A bare copper comb needs insulating, 50,000 times a year. It links three terminals in an indoor board, at -25 to +50 °C.

Take the middle of the spine's lower front edge as datum. The spine is 49 mm long, 10 mm deep and 1.6 mm thick. At the end that enters the insulation first, only the front 1.5 mm reaches the full length; behind this nose the end slants back, by 0.7 mm at the rear edge. Three lugs, 11.3 mm wide at 17.8 mm pitch, turn up from its rear edge with a 2.9 mm outside radius. Their back faces stand 12.9 mm behind the datum and their tips 16.8 mm above it. The top 13 mm of each lug must stay free for the terminal.

The insulated bar may be 6 mm high below the terminals, 18 mm front to back and 60 mm long. Copper must end 3 mm inside the insulation, for a 4 kV impulse. On an earth link the ends may stay open; on a live pole the fitter caps them.

The insulation must be self-extinguishing and stay on under a 3 N pull in any direction. One person fits it by hand in 15 seconds, and only simple tooling is affordable.

Simple tooling and a constant spine point to an extruded profile, cut to 58 mm: the 49 mm spine plus 4.5 mm at each end, with the comb centred. Only 3 mm at each end, a 55 mm cut, would leave no room for error: nothing stops the comb lengthwise, and 1 mm off centre would leave only 2 mm of cover beyond the copper at one end. The 58 mm allows 1.5 mm for centring and cutting. Rigid PVC is self-extinguishing and springy enough to grip without a fastener.

The section is a C with 1 mm walls. Its pocket is 10.5 mm deep, between the closed front edge and a 0.6 mm rib. The leaf rests 1.5 mm above the floor, so 1.6 mm copper springs it open. The spine's nose enters at the front, where the gap is still 1.7 mm, and the slant behind it wedges the leaf up; the fitter lifts the first lug onto the rib. It presses near mid-spine, between the floor in front and the rib under the lugs, so the comb cannot rock. I estimate 20 N of pinch, so 12 N to slide it at friction 0.3. That is untested, and falls as the PVC relaxes.

A curved lip, 0.2 mm behind the lugs, stops the comb backing out. It tops out 3.3 mm above the datum, leaving 13.5 mm of lug free. The whole is 15.4 mm deep and 4.5 mm high.

The part in OpenSCAD (millimetres):

```openscad
// Cover. Origin: middle of the cover's own lower front edge; the brief's datum, on the spine, lies at [0, 1.3, 1.2].

$fn = 96;

STRIP = 1.6;
SPINE_WIDTH = 10;  // 16 mm2 of copper between the forks
BEND_RADIUS = 1.3;
LENGTH = 58;  // 4.5 beyond the spine at each end: 3 for 4 kV, 1.5 for centring and cutting
HEIGHT = 3.8;
WALL = 1;
LIP_RADIUS = 4;
LIP_PLAY = 0.2;  // behind the forks
LEAF_WIDTH = 11.8;
LEAF_FLAT = 9;
LEAF_FALL = 0.2;
LEAF_EDGE = 0.9;
LEAF_BEVEL = 0.4;
GRIP_Y = 6;  // the leaf presses between the spine's two supports, the floor in front and the rib behind
PINCH = 0.3;  // with the rib sprung too, 20 N on the spine at 0.4% strain: the cover slides at about 12 N
RIB_PLAY = 0.2;  // behind the spine
RIB_WIDTH = 0.7;
RIB_HEIGHT = 0.6;
OUTER_RADIUS = 0.5;
INNER_RADIUS = 0.3;
EDGE_RADIUS = 0.2;
COMB_DEPTH = SPINE_WIDTH + BEND_RADIUS + STRIP;
COMB_Y = WALL + INNER_RADIUS;
WIDTH = COMB_Y + COMB_DEPTH + LIP_PLAY + WALL;
LEAF_Z = HEIGHT - WALL;
COMB_Z = LEAF_Z - STRIP;
GRIP_Z = COMB_Z + STRIP - PINCH;
RIB_Y = COMB_Y + SPINE_WIDTH + RIB_PLAY;
LIP_Y = WIDTH - LIP_RADIUS;
eps = 0.01;

// Points of an arc, from angle a to angle b
function arc(centre, r, a, b, steps) =
    [for (i = [0:steps]) let (t = a + (b - a) * i / steps) centre + r * [cos(t), sin(t)]];

// Rounds the outer corners
module rounded(r) {
    offset(r = r) offset(delta = -r) children();
}

// Floor, closed edge and leaf, whose bevelled edge overhangs the spine
module jaws() {
    slope = atan(LEAF_FALL / LEAF_FLAT);
    top_z = HEIGHT - OUTER_RADIUS * (tan(slope) + 1 / cos(slope));

    // The leaf's top bends down from its flat, tangentially, to the bevelled edge
    bend_start = [LEAF_FLAT, HEIGHT - LEAF_FALL];
    chord = [LEAF_WIDTH, GRIP_Z + LEAF_EDGE] - bend_start;
    bend = atan2(-chord.y, chord.x) - slope;
    bend_radius = norm(chord) / (2 * sin(bend));
    bend_centre = bend_start - bend_radius * [sin(slope), cos(slope)];

    offset(r = -INNER_RADIUS) offset(delta = INNER_RADIUS)
        rounded(EDGE_RADIUS)
            polygon(concat(
                [[LEAF_WIDTH - LEAF_BEVEL, GRIP_Z], [GRIP_Y, GRIP_Z],
                 [WALL, LEAF_Z], [WALL, WALL], [LIP_Y, WALL], [LIP_Y, 0]],
                arc([OUTER_RADIUS, OUTER_RADIUS], OUTER_RADIUS, 270, 180, 24),
                arc([OUTER_RADIUS, top_z], OUTER_RADIUS, 180, 90 - slope, 24),
                arc(bend_centre, bend_radius, 90 - slope, 90 - slope - 2 * bend, 8)
            ));
}

// Lip: sweeps up and hooks behind the forks
module lip() {
    translate([LIP_Y - WALL, 0]) square(WALL);
    translate([LIP_Y, LIP_RADIUS]) {
        intersection() {
            difference() {
                circle(LIP_RADIUS);
                circle(LIP_RADIUS - WALL);
            }
            translate([0, -LIP_RADIUS - eps]) square(LIP_RADIUS + eps);
        }
        translate([LIP_RADIUS - WALL / 2, 0]) circle(d = WALL);
    }
}

// Rib: ends the pocket behind the spine; the forks cross it, and spring the floor down
module rib() {
    translate([RIB_Y, RIB_HEIGHT])
        rounded(EDGE_RADIUS) square([RIB_WIDTH, WALL]);
}

rotate([90, 0, 90])
    linear_extrude(LENGTH, center = true)
        union() {
            jaws();
            lip();
            rib();
        }
```
